- Package for a transistor that switches a 24 V relay coil from a control card.
- Datum: the middle of the lead pattern, at the board's top face.
- Three plated holes, 0.8 mm in diameter, lie 2.54 mm from the datum at 90°, 180° and 270°. The board is 1.6 mm thick.
- The next package in the row is 8.8 mm away along 0° and has a radius of 2.8 mm.
- Height available: 12 mm above the board.
- The fitter must see from above which way round it goes.
- The board is washed after soldering, so water must drain from underneath and never get inside.
- 800 a year here; the outline is a common one with many other users.

A sealed metal can keeps washing water out and spreads heat better than plastic. It is pressed from steel and nickel-plated, which pays because the outline is widely used.

The can is 8.2 mm in diameter and 6.4 mm high, with a 0.5 mm radius round the top. A flange 0.4 mm thick at its foot brings the diameter to 9.1 mm, which leaves 1.45 mm to the next package.

It stands 2.3 mm above the board, so wash water drains and the joints can be inspected. The top is then at 8.7 mm.

A tab 0.8 mm wide projects from the flange at 45° to mark the emitter. At that angle it does not point at the neighbour. The three leads are 0.5 mm wire, straight down into their holes, and reach 1.2 mm below the board.

The model, in build123d:

```python
"""Driver transistor."""

from build123d import *

GRID = 2.54
LEAD_D = 0.5
TAIL = 2.8
LAMP_PIN_X = 4.8
SOCKET_PIN_X = 9.8
SOCKET_TAIL_D = 1
SHROUD_H = 10.6
CONTACT_YS = [(15.5 - k) * GRID for k in range(32)]
ROWS = {"a": (-GRID, SHROUD_H / 2 - GRID), "c": (-3 * GRID, SHROUD_H / 2 + GRID)}  # tail's x, tip's z
REGULATOR_PINS = [(18.8, -GRID), (18.8 + GRID, 0), (18.8, GRID)]
AXIALS = {
    "Suppressor": (5, 9.2, 7, 1, 8 * GRID),
    "Tantalum capacitor": (4.5, 11.5, 2.4, 0.7, 7 * GRID),
    "Wirewound resistor": (6, 12.7, 3.1, 0.7, 7 * GRID),
    "Clamp diode": (2.5, 7, 1.4, LEAD_D, 5 * GRID),
    "Signal diode": (1.8, 4, 1.1, LEAD_D, 5 * GRID),
    "Zener diode": (1.8, 4, 1.1, LEAD_D, 5 * GRID),
}
CANS, CAN_LIFT = {"Driver transistor": (8.2, 6.4, GRID), "Small transistor": (4.7, 5.2, GRID / 2)}, 2.3
PINS = {
    "Plug": (1, [(x, y) for x, _ in ROWS.values() for y in CONTACT_YS]),
    "Regulator": (1.2, REGULATOR_PINS),
    "Indicator": (0.8, [(LAMP_PIN_X, GRID / 2), (LAMP_PIN_X, -GRID / 2)]),
    "Test socket": (SOCKET_TAIL_D + 0.2, [(SOCKET_PIN_X, GRID / 2)]),
    "Trimmer": (0.8, [(0, GRID), (0, 0), (0, -GRID)]),
    **{name: (0.8, [(0, GRID), (-GRID, 0), (0, -GRID)]) for name in CANS},
    **{name: (lead + 0.3, [(0, span / 2), (0, -span / 2)]) for name, (*_, lead, span) in AXIALS.items()},
}
UP = (Align.CENTER, Align.CENTER, Align.MIN)
BACK_UP = (Align.MIN, Align.CENTER, Align.MIN)
name = "Driver transistor"

d, height, lead_r = CANS[name]
with BuildPart() as can:
    with Locations(Location((0, 0, CAN_LIFT), (0, 0, 45))):
        Cylinder(d / 2, height, align=UP)
        fillet(can.edges().sort_by(Axis.Z)[-1], 0.5)
        Cylinder(d / 2 + 0.45, 0.4, align=UP)
        Box(d / 2 + 1.3, 0.8, 0.4, align=BACK_UP)  # the tab marks the emitter
    for x, y in PINS[name][1]:
        for z, spread in ((-TAIL, 1), (0.3, 1), (CAN_LIFT, lead_r / GRID)):
            with BuildSketch(Plane((x * spread, y * spread, z))):
                Circle(LEAD_D / 2)
        loft(ruled=True)

result = can.part
```
